We need 6,000 gripper fingers a year, two for each robot arm; one design should serve both sides.

Origin at the rear pivot, y forward, x negative towards the gripper's centreline, which lies at x −13.5 with the jaws shut.
- Rear pivot and guide pivot (x −8, y 18.5): both turn on fixed steel journals, 5.97 mm diameter and 6.1 mm long, between flat faces.
- A rubber sleeve is stretched over the tip. Its inside is 5.5 mm square and 15 mm deep; fitted, it adds 1.2 mm a side.
- The palm's front edge, at the same level, stands 7 mm behind the rear pivot when shut.

Objects are held about 39 mm ahead of the rear pivot, with 9.5 N near shut and up to 55 N when the jaws are 60 mm apart, and 2.5 N hangs there. The jaws must still close at their tips when the pivots are at the end of their play.

The journals set the thickness. At 6 mm the finger fills them but for 0.1 mm of end float and gets the longest possible bearing. It is laser cut from 6061-T6 plate that has been milled to 6 mm ±0.05, because plate as rolled can be some 0.2 mm too thick and would jam between the flat faces. Both 6 mm pivots are drilled and reamed in one jig, since their spacing decides where the tip ends up.

Stress is no issue: at the guide pivot, 55 N × 20.5 mm over 47 mm³ is 24 MPa, a tenth of what 6061-T6 bears before it yields. The eyes can therefore be small, 8.5 mm across, which leaves 2.7 mm to the palm.

The tip is 6 mm wide, so with the plate's thickness it makes a square that stretches the 5.5 mm sleeve. It ends round, 50 mm ahead of the pivot.

The jaw leans inward by 0.7°. Play of 0.03 mm at a pivot, over the 8 mm sideways offset, turns the finger by 0.2°, and several pivots add up. The plate is symmetrical through its thickness, so it turns over for the other side. A 2.5 mm hole lies near the tip.

The part in build123d (millimetres):

```python
"""Finger."""

from build123d import *

EYE_R = 4.25
GUIDE_AT = (-8, 18.5)  # guide pivot from rear pivot
FINGER_T, FINGER_TIP, JAW_X, JAW_W, JAW_L = 6, 50, -9.5, 6, 17
JAW_TOE = 0.7  # degrees inward, so that the jaws still bear at their tips when the pivots' play is taken up
JAW = Pos(JAW_X, FINGER_TIP - JAW_L / 2) * Rot(0, 0, JAW_TOE) * Pos(0, JAW_L / 2)  # the finger's tip
FINGER_HOLE = tuple((JAW * Pos(0, -4)).position)[:2]
PIVOT_D = 6


def holes(points, d):
    with BuildSketch() as s:
        with Locations(*points):
            Circle(d / 2)
    return s.sketch


(gx, gy), half = GUIDE_AT, JAW_W / 2
jaw = [tuple((JAW * Pos(x, y)).position)[:2] for x, y in ((half, -JAW_L), (half, -half), (-half, -half), (-half, -JAW_L), (1 - half, -JAW_L - 2))]
with BuildPart() as p:
    with BuildSketch():
        Polygon((-3.8, -1.9), (3.8, 1.9), (gx + 4, 23), *jaw, (gx - 2.5, gy), (gx - 3, gy - 3), align=None)
        add(holes([(0, 0), GUIDE_AT], 2 * EYE_R) + JAW * holes([(0, -half)], JAW_W))
        add(holes([(0, 0), GUIDE_AT], PIVOT_D) + holes([FINGER_HOLE], 2.5), mode=Mode.SUBTRACT)
    extrude(amount=FINGER_T / 2, both=True)

result = p.part
```
